This panel closes the right flank of a driverless stacker from skirt to mast. Use the body's skin as x 0, the mast's front as y 0 and the floor as z 0. A steel side plate stands 10 inside the skin, with M5 threads at y -190 and 130, z 280 and 510. Two more take screws through the front shell, at (-335, 500) and (-283, 300). The mast's own cover is flush with the skin and has nuts at y 135, z 960, 1,385 and 1,810. A charging contact, 170 × 84, is centred at (-90, 155) and stands 9 proud of the skin. The oil filler lies behind the plate's opening, y -172 to 48, z 225 to 452, so the panel must come off with a hand tool. The load's backrest moves up and down from y 270. Demand is 300 a year.

The panel is nearly 1,900 high, far too large to injection-mould at 300 a year, so it is vacuum-formed in ABS, 4 thick. A hollow tool shapes the visible face directly.

A flat sheet of this size would drum. A recess 10 deep stiffens it, and its floor reaches back exactly to the side plate, where four screws hold it without spacers. The recess walls slope by 25° and its edges are rounded, so the sheet draws in evenly.

Without screws of its own, the panel's foot would be loose: its front toe runs 200 forward along the skirt, and 10 N at the tip would bend it out by some 25. Two M5 screws at y -440 and 30, z 69, hold it to the skirt, which is steel 8 thick; the skirt's designer is asked for their two threads. From the recess's farthest screw to the toe's is 721, over which ABS outgrows steel by 721 × 0.000078 × 20 = 1.1 in 20 K, so the foot's two holes are 7, which with the recess's 5.5 gives 1.25.

Above, a narrow strip runs up the mast cover to z 1,940 and takes three screws. From the recess's lower screws to the strip's highest is 1,530, over which ABS outgrows steel by 1,530 × 0.000078 × 20 = 2.4 in 20 K. Round holes of 5.5 would give only 0.5, and the strip would bow, so these three are upright slots, 5.5 × 10, which give 2.75. The strip's screws and the foot's have washers of 15 under their heads and are tightened lightly, so that the sheet can slide. The rear edge ends at y 186, clear of the backrest.

The outline and openings are routed. The one for the charging contact is 174 × 88, 2 larger all round, and the contact stands 5 beyond the panel's face, where a collector can reach it. A shallow seam line completes the face. No grip is cut below the upper edge, as the hood's side wall lies 1 behind it and leaves no room for a finger; the panel is lifted off by its lower rear corner, which has free room behind it.

The model, in build123d:

```python
"""Right side cover."""

import functools
import math
from build123d import *

SKIN = 4  # wall of the plastic covers
SHELL_SCREWS = [(-335, 500), (-283, 300)]
COVER_OUTLINE = [(186, 1940), (80, 1835, 20), (80, 735, 40), (-50, 690, 200), (-424, 608, 55), (-335, 378, 300), (-268, 150, 60), (-470, 92), (-470, 47), (186, 47, 20)]
RECESS = [(260, 694, 35), (-285, 530, 35), (-225, 215, 35), (260, 215, 35)]
RECESS_DEPTH, RECESS_SLOPE, RECESS_R = 10, 25, 20
DOOR_SEAM_Y, DOOR_SEAM_Z = -30, (250, 575)
SKIRT_SCREWS, SKIRT_HOLE = [(-440, 69), (30, 69)], 7  # hold the foot; wide, as ABS outgrows steel
RECESS_SCREWS = [(y, z) for y in (-190, 130) for z in (280, 510)]
MAST_COVER_Z = (700, 2070)
MAST_COVER_SCREWS = [sum(MAST_COVER_Z) / 2 + 425 * k for k in (-1, 0, 1)]
STRIP_SCREW_Y = 135
STRIP_SLOT = 10  # length of the strip's upright slots
CONTACTS = (170, 84, 16)
CONTACTS_AT = (-90, 155)
CLEARANCE = {3: 3.4, 4: 4.5, 5: 5.5, 6: 6.6, 8: 9, 10: 11, 12: 13.5, 16: 17.5}


def tan(degrees):
    return math.tan(math.radians(degrees))


def shape(corners, plane=Plane.XY):
    """A sketch through corners (u, v), or (u, v, radius) where they are rounded."""
    with BuildSketch(plane) as sketch:
        Polygon(*[c[:2] for c in corners], align=None)
        for u, v, radius in (c for c in corners if len(c) == 3):
            fillet(sketch.vertices().sort_by_distance((u, v, 0))[0], radius)
    return sketch.sketch


@functools.cache
def side_slab(under):
    """All that lies behind the side cover's outer face, or with under = SKIN behind its inner face."""
    face = SKIN - under
    with BuildPart() as slab:
        extrude(shape([(-520, 0), (330, 0), (330, 1990), (-520, 1990)], Plane.YZ.offset(face)), -30 - face)
        with BuildSketch(Plane.YZ.offset(face)):
            add(shape(RECESS))
            if under:
                offset(amount=under * tan(RECESS_SLOPE / 2))
        extrude(amount=-RECESS_DEPTH, taper=90 - RECESS_SLOPE, mode=Mode.SUBTRACT)
        rim, floor = (slab.faces().filter_by(Axis.X).sort_by(Axis.X)[k] for k in (-1, -2))
        fillet(rim.inner_wires()[0].edges(), RECESS_R - under)
        fillet(floor.edges(), RECESS_R - SKIN + under)
    return slab.part


@functools.cache
def side_cover():
    """Vacuum-formed ABS, routed; x = 0 is the face that lies on the body."""
    with BuildPart() as cover:
        extrude(shape(COVER_OUTLINE, Plane.YZ), 20, both=True)
        add(side_slab(0), mode=Mode.INTERSECT)
        add(side_slab(SKIN), mode=Mode.SUBTRACT)
        with BuildSketch(Plane.YZ):
            with Locations(*SHELL_SCREWS, *RECESS_SCREWS):
                Circle(CLEARANCE[5] / 2)
            with Locations(*SKIRT_SCREWS):
                Circle(SKIRT_HOLE / 2)
            with Locations(*[(STRIP_SCREW_Y, z) for z in MAST_COVER_SCREWS]):  # the strip grows upward along the steel
                SlotOverall(STRIP_SLOT, CLEARANCE[5], rotation=90)
        extrude(amount=30, both=True, mode=Mode.SUBTRACT)
        with BuildSketch(Plane.YZ.offset(SKIN - RECESS_DEPTH - 1.5)):  # a seam line
            SlotCenterPoint((DOOR_SEAM_Y, sum(DOOR_SEAM_Z) / 2), (DOOR_SEAM_Y, DOOR_SEAM_Z[1]), 4)
        extrude(amount=3, mode=Mode.SUBTRACT)
    return cover.part


with BuildPart() as cover:
    add(side_cover())
    with BuildSketch(Plane.YZ), Locations(CONTACTS_AT):  # the charging contacts stand through it
        RectangleRounded(CONTACTS[0] + 4, CONTACTS[1] + 4, 8)
    extrude(amount=30, both=True, mode=Mode.SUBTRACT)

result = cover.part
```
